Each end of a toy gearbox's steel output shaft needs a bearing surface that also lets a child plug a crank in from outside; that makes 400,000 pieces a year. From the body's middle plane, the 2 mm shaft ends at 18 mm, its last 5 mm being a square of 1.5 mm with rounded corners; the side plate offers a 5.72 mm bore from 17 to 21 mm, and a gear's face inside comes out to 9.2 mm at most. On one side a gear hub, 5 mm wide inside, surrounds the shaft out to 15.5 mm; on the other a gear's rim passes 2.4 mm from the shaft's axis, between 9.7 and 12.4 mm. The crank's plug suits a 3.6 mm hole and needs about 4.5 mm of socket outside the plate; the piece is pushed on by hand and must keep the shaft from sliding endways.

One round shape does three jobs. The journal tapers from 5.56 to 5.36 mm for draft, which leaves 0.16 mm of play at its inner end. Acetal runs in a moulded plate without grease.

A 7.5 mm flange sits 0.2 mm inside the plate. With one piece on each end, the flanges trap the shaft between the plates.

Inwards, a slim 3.8 mm hub runs to 9.4 mm, 0.2 mm from the gear's face, and passes inside the surrounding gear hub or, on the other side, nearly 0.5 mm clear of the gear's rim. The shaft enters a round seat first and then a square one, where four ribs grip. It bottoms at 18 mm, so the child can't set it wrongly.

Outside, a 3.6 mm socket, 6.5 mm deep, takes the crank, with 1 mm of floor between the two holes. The piece stands 4.5 mm out of the plate. It is injection moulded and parted at the flange; a pin from each side forms the holes.

The model, in CadQuery:

```python
"""Drive socket. Journal of the output shaft, and the socket for a crank's plug. The shaft's square bottoms in it. z = 0 is the body's middle plane, +z outward."""

import cadquery as cq

LEAD_IN = 0.3
GRIP, SLIP = 0.2, 0.1  # a push fit grips by crush ribs, which still spring when flattened, and is free between them; both on the diameter
RIB_R, RIB_L, RIB_RAMP = 0.3, 1.8, 0.4
KEY_GRIP = 0.02
TORSO_Y = 21
PLATE_T = 2
PLATE_IN = TORSO_Y - PLATE_T
PLATE_BOSS_L = 2
SOCKET_D = 5.5
SOCKET_BORE = 3.6
SOCKET_END = 25.5
LAND_H = 0.2
STEEL_D = 2
OUTPUT_SHAFT_L = 36
END_PLAY = 0.2
GREEN_Y = (-9, -6.3)
SOCKET_IN = END_PLAY + LAND_H - GREEN_Y[0]
SQUARE_AF, SQUARE_L = 1.5, 5  # at both ends, within the wire's round
SOCKET_FLANGE_Y, SOCKET_FLANGE_T, SOCKET_HUB_D = PLATE_IN - PLATE_BOSS_L - END_PLAY, 1.1, 3.8


def turned(*points):
    """A solid of revolution about z from (radius, z) points."""
    return cq.Workplane("XZ").polyline(points).close().revolve(360, (0, 0, 0), (0, 1, 0))


def pips(width, count, length=RIB_L):
    """Round crush ribs along z, centred on z = 0, for the wall of a hole that takes something of this width."""
    pip = turned((0, -length / 2 - 2 * RIB_RAMP), (RIB_R, -length / 2), (RIB_R, length / 2), (0, length / 2 + 2 * RIB_RAMP))
    pip = pip.translate((0, (width - GRIP) / 2 + RIB_R, 0))
    return [pip.rotate((0, 0, 0), (0, 0, 1), 360 * k / count) for k in range(count)]


def wire_square(play=0, grip=0):
    """The output shaft's end; with play on the flats and grip on the corners, its hole."""
    return cq.Sketch().rect(SQUARE_AF + play, SQUARE_AF + play).circle((STEEL_D - grip) / 2, mode="i")


r, hub, back, floor = SOCKET_D / 2, SOCKET_HUB_D / 2, SOCKET_FLANGE_Y - SOCKET_FLANGE_T, OUTPUT_SHAFT_L / 2
square = floor - SQUARE_L + 0.5
socket = turned((0, SOCKET_IN), (hub, SOCKET_IN), (hub + 0.1, back), (r + 1, back), (r + 1, SOCKET_FLANGE_Y), (r + 0.03, SOCKET_FLANGE_Y), (r - 0.07, SOCKET_END - 0.2), (r - 0.25, SOCKET_END), (0, SOCKET_END))
socket = socket.cut(turned((0, PLATE_IN), (SOCKET_BORE / 2 - 0.1, PLATE_IN), (SOCKET_BORE / 2, SOCKET_END), (0, SOCKET_END)))
# the shaft's seat
seat = (STEEL_D + SLIP / 2) / 2
socket = socket.cut(turned((0, SOCKET_IN), (seat + LEAD_IN, SOCKET_IN), (seat + 0.07, SOCKET_IN + LEAD_IN), (seat, square - 0.3), (SQUARE_AF / 2, square), (0, square)))
key = cq.Workplane("XY", origin=(0, 0, floor)).placeSketch(wire_square(SLIP / 2, KEY_GRIP)).extrude(square - floor - 0.5)
for pip in pips(SQUARE_AF, 4):
    key = key.cut(pip.translate((0, 0, floor)))
socket = socket.cut(key)

result = socket
```
